This finger carries a user's jaw and rolls 5.3 mm along a guide; 40,000 are needed a year. Take the foot's underside at the driving lever as datum, x outward, y in the opening direction: the lever's 4.46 mm ball tip reaches up to 3.5 mm in, two rows of six 2.5 mm balls run at x 2.1, z ±5.3, and 0.6 mm end plates, each on three 1.2 mm drive rivets 2.5 mm deep (x 4.8, z 0; x 1.9, z ±2.2), meet the opposite finger's at y -10.35. The jaw needs a width of 10 +0/-0.05 mm, an inner face at y -2.25, a tip at x 26.7 and M4 threads right through along y, 5 and 14 mm from it, while the tip takes 66 N sideways or in the opening direction and the whole finger 147 N outward.

Balls this small need a hard track, so I mill the finger from 420 flat bar, harden it right through, then grind jaw seats, socket and raceways.

The foot is 18.8 mm long. Six balls fill 15 mm and roll half the stroke, 2.65 mm, so 3.8 mm of free length is enough. Each raceway is a gothic arch of 1.35 mm radius, ground along the full foot. The lever's socket is 4.5 mm wide and 4 mm deep, and sits under the post, where the steel is thickest.

The post is 8 mm thick. At the inner M4 thread, 66 N in the opening direction makes 66 × 14/64 = 14 MPa, so the jaw's screws set its size, not strength. Its width is 9.98 mm, with a grinding band of ±0.02 mm that stays inside the jaw's fit. Rivet holes are 1.1 mm wide and 3 mm deep, tight on the rivets, and are made before hardening.

The model, in build123d:

```python
"""Finger. The origin lies in the mouth of the lever's socket; x points inward here, so the brief's x values are negative."""

from math import radians, sqrt, tan
from build123d import *

M4 = 4
POINT = 140  # carbide drill
EDGE = 0.3  # edge break and lead-in
REAM_STOCK, REAM_ROOM = 0.2, 0.8  # the pilot under a blind reamed hole
FLOOR_T = 5
BALL_D = 2.5
BALL_PRELOAD = 0.001  # across each ball, so light that the gripper's opening spring can skid a row that has crept; each finger's set is picked from grade 10 balls in gauges 0.001 apart
RACE_H, RACE_Z = 7.4, 5.3  # set in so far that the guide keeps 0.9 of steel between its raceway's root and its screws' counterbores in the quench
RACE_R = 0.54 * BALL_D  # flanks of the gothic arch
RACE_FLANK = (BALL_D - BALL_PRELOAD) / 2  # from the ball's centre
RACE_SHIFT = (RACE_R - RACE_FLANK) / sqrt(2)  # of the flanks' centres, for contact at 45 degrees
RELIEF_R, RELIEF_AT, EDGE_RELIEF_AT = 0.75, 0.65, 0.72  # the wheel's run-out at the root and the edges
GAP_CLOSED = 16.2  # 16.3 at most
GAP_OPEN = 26.8  # 26.3 at least
FINGER_STROKE = (GAP_OPEN - GAP_CLOSED) / 2
JAW_SEAT, JAW_SEAT_BAND = 10, 0.02  # the user's jaws fit a width of 10 +0/-0.05, so the whole band lies under size
POST_L, POST_T, FINGER_W, FINGER_R = 20.3, 8, JAW_SEAT - JAW_SEAT_BAND, 0.5
FOOT_L, FOOT_H, FOOT_LIFT = 18.8, 6.4, 0.3
SOLE_H = FLOOR_T + FOOT_LIFT  # the foot's underside, ahead of the body
JAW_HOLE_FIRST, JAW_HOLE_PITCH = 5, 9  # M4 x 0.7 for the user's jaws
SOCKET_D, SOCKET_DEPTH = 4.5, 4
STOPPER_T = 0.6
RIVETS = [(-4.8, 0), (-1.9, 2.2), (-1.9, -2.2)]
RIVET_HOLE_D, RIVET_HOLE_DEPTH, RIVET_LEAD = 1.1, 3, 0.15  # the hard hole flattens the knurl's crests
PIVOT_Y = 13
TIP_Y = PIVOT_Y - FINGER_STROKE / 2
FOOT_IN = STOPPER_T - TIP_Y
FOOT_OUT = FOOT_IN + FOOT_L
POST_IN = GAP_CLOSED / 2 - TIP_Y
POST_OUT = POST_IN + POST_T
FINGER_H = FOOT_H + POST_L
FOOT_RACE = SOLE_H - RACE_H
JAW_HOLES = [JAW_HOLE_FIRST - FINGER_H + k * JAW_HOLE_PITCH for k in range(2)]
FINGER_OUTLINE = [(0, FOOT_IN), (-FOOT_H, FOOT_IN), (-FOOT_H, POST_IN), (-FINGER_H, POST_IN),
                  (-FINGER_H, POST_OUT), (-FOOT_H, POST_OUT), (-FOOT_H, FOOT_OUT), (0, FOOT_OUT)]
SIDES = (1, -1)


def turned(profile, plane=Plane.XY):
    """The solid that (radius, height) points sweep about the plane's normal."""
    with BuildPart() as solid:
        with BuildSketch(Plane(plane.origin, plane.x_dir, -plane.y_dir)):
            Polygon(*profile, align=None)
        revolve(axis=Axis(plane.origin, plane.z_dir))
    return solid.part


def hole(at, inward, *steps, point=POINT, lead=EDGE):
    """The room of a countersunk hole of (diameter, depth) steps that ends in a drill's point."""
    radius = steps[0][0] / 2
    profile, top = [(0, 0), (radius + lead, 0)] if lead else [(0, 0)], lead
    for diameter, depth in steps:
        radius = diameter / 2
        profile += [(radius, top), (radius, depth)]
        top = depth
    return turned(profile + [(0, top + radius / tan(radians(point / 2)))], Plane(at, z_dir=inward))


def reamed(at, inward, size, depth):
    """The room of a blind hole that is reamed or ground, and of its pilot."""
    return hole(at, inward, (size, depth), (round(size - REAM_STOCK, 1), depth + REAM_ROOM))


def raceways(x):
    """The section of both ball tracks: two gothic arches, one in each mate, that touch a ball at four points."""
    with BuildSketch() as track:
        Circle(BALL_D)
        for a in SIDES:
            for b in SIDES:
                with Locations((a * RACE_SHIFT, b * RACE_SHIFT)):
                    Circle(RACE_R, mode=Mode.INTERSECT)
        for at, start in ((RELIEF_AT, 90), (EDGE_RELIEF_AT, 0)):
            with PolarLocations(at, 2, start):
                Circle(RELIEF_R)
    with BuildSketch() as section:
        with Locations(*[(x, s * RACE_Z) for s in SIDES]):
            add(track.sketch)
    return section.sketch


with BuildPart() as finger:
    with BuildSketch() as outline:
        Polygon(*reversed(FINGER_OUTLINE), align=None)
        fillet(outline.vertices(), FINGER_R)
    extrude(amount=FINGER_W / 2, both=True)
    chamfer(finger.faces().sort_by(Axis.Z)[0].edges() + finger.faces().sort_by(Axis.Z)[-1].edges(), EDGE)
    with BuildSketch(Plane.XZ):
        add(raceways(FOOT_RACE))
    extrude(amount=FOOT_L, both=True, mode=Mode.SUBTRACT)
    add(reamed((0, 0, 0), (-1, 0, 0), SOCKET_D, SOCKET_DEPTH), mode=Mode.SUBTRACT)
    for x in JAW_HOLES:
        for y, inward in ((POST_IN, 1), (POST_OUT, -1)):
            add(hole((x, y, 0), (0, inward, 0), (M4, POST_T / 2)), mode=Mode.SUBTRACT)
    for x, z in RIVETS:
        for y, inward in ((FOOT_IN, 1), (FOOT_OUT, -1)):
            add(hole((x, y, z), (0, inward, 0), (RIVET_HOLE_D, RIVET_HOLE_DEPTH), lead=RIVET_LEAD), mode=Mode.SUBTRACT)

result = finger.part
```
